Under the seat of an outdoor hire cart, a lid covers the opening through which the battery is lifted out. Rain and wash water must stay outside.
- Opening in the plastic deck: 184 × 380 mm, corner radius 45 mm.
- Lid: flat sheet of ASA plastic, 3 mm thick, 204 × 400 mm, corner radius 20 mm, centred over the opening. In use it stands 2 mm above the deck.
- Four M4 screws hold it, at the corners of a 178 × 368 mm rectangle.
- The battery must pass without catching on the seal.
- The lid is thin and held only at its corners, so the seal must not push it up in between.
- One per cart, 400 a year.

The lid is held only at its corners, so the seal has to be soft: a hard rubber would bow the sheet between the screws and leak there. Closed-cell foam yields easily and soaks up no water. At 3 mm thick it is squeezed by a third to fill the 2 mm gap.

Even so, the lid alone is too weak for it. Squeezed by a third, soft foam pushes back with about 0.03 N/mm², which is 0.3 N on each millimetre of a 10 mm band. Half the lid's width, 102 mm of 3 mm ASA (E about 2200 N/mm²), has I = 102 × 3³ / 12 = 230 mm⁴. Over the 368 mm between screws that load would bow it by 5 × 0.3 × 368⁴ / (384 × 2200 × 230), about 140 mm. The lid would rise the full 1 mm, the foam would lose its squeeze and water would get in. So the lid's designer is asked to lay an 8 mm aluminium plate (E about 70 000 N/mm²) on it, under the same four screws, which become M4 × 30. The plate measures 196 × 392 mm and ends 4 mm inside the lid's edge all round, to clear the seat's tubes. A slot 24 mm wide, open to the rear, leaves room for the grommet of the seat's lead and lets water run off. Half the plate's width has I = 98 × 8³ / 12 = 4180 mm⁴, and it bows by only about 0.24 mm.

The deck under the foam is 3 mm ASA too and will also give way somewhat, which this sum leaves out. So the first cart with the plate must be hosed down and checked for water inside. If any gets in, the deck needs steel beneath the opening's long edges.

With nothing to stop them at the 2 mm gap, the screws would crush the foam at the corners. So each has a steel spacer, 5 mm long and 6 mm outside, which stands in the foam's hole and reaches through the lid to the plate. One of 2 mm would end under the lid, and its narrow rim would dig into the plastic. The lid's designer is asked for 6.6 mm holes to let the spacers through.

Its outline follows the lid and its inside the opening, so nothing hangs into the battery's way. That leaves a band 10 mm wide along the sides. At the corners the opening's larger radius makes the band broader, and the four screws pass there through 6.6 mm holes. About 9 mm of foam remains on each side of every hole, so water has no short way in from the side. It does have one down the screw, from the top of the plate through the open rivet nut in the deck. So each screw head has a sealing washer, and a ring of silicone round each hole seals the plate to the lid. The model below is the foam ring alone: the plate with its screws, the spacers, the sealing washers and any steel for the deck are separate pieces.

The ring is laser-cut in one piece from sheet. It has no joint that could open, and 400 a year do not call for a cutting die.

The part in CadQuery (millimetres):

```python
"""Hatch seal. Closed-cell foam, squeezed by a third."""

import cadquery as cq

M6_HOLE = 6.6  # clears the 6 mm spacers round the lid's M4 screws
HATCH = (184, 380, 45)
LID = (204, 400)
LID_SCREWS = (178, 368)
LID_GAP = 2


def plate(wide, high, thick, radius):
    """A flat plate on z = 0."""
    return (
        cq.Workplane("XY")
        .box(wide, high, thick, centered=(True, True, False))
        .edges("|Z")
        .fillet(radius)
    )


seal = (
    plate(*LID, 1.5 * LID_GAP, 20)
    .faces(">Z")
    .workplane()
    .rect(*LID_SCREWS, forConstruction=True)
    .vertices()
    .hole(M6_HOLE)
    .cut(plate(*HATCH[:2], 1.5 * LID_GAP, HATCH[2]))
)

result = seal
```
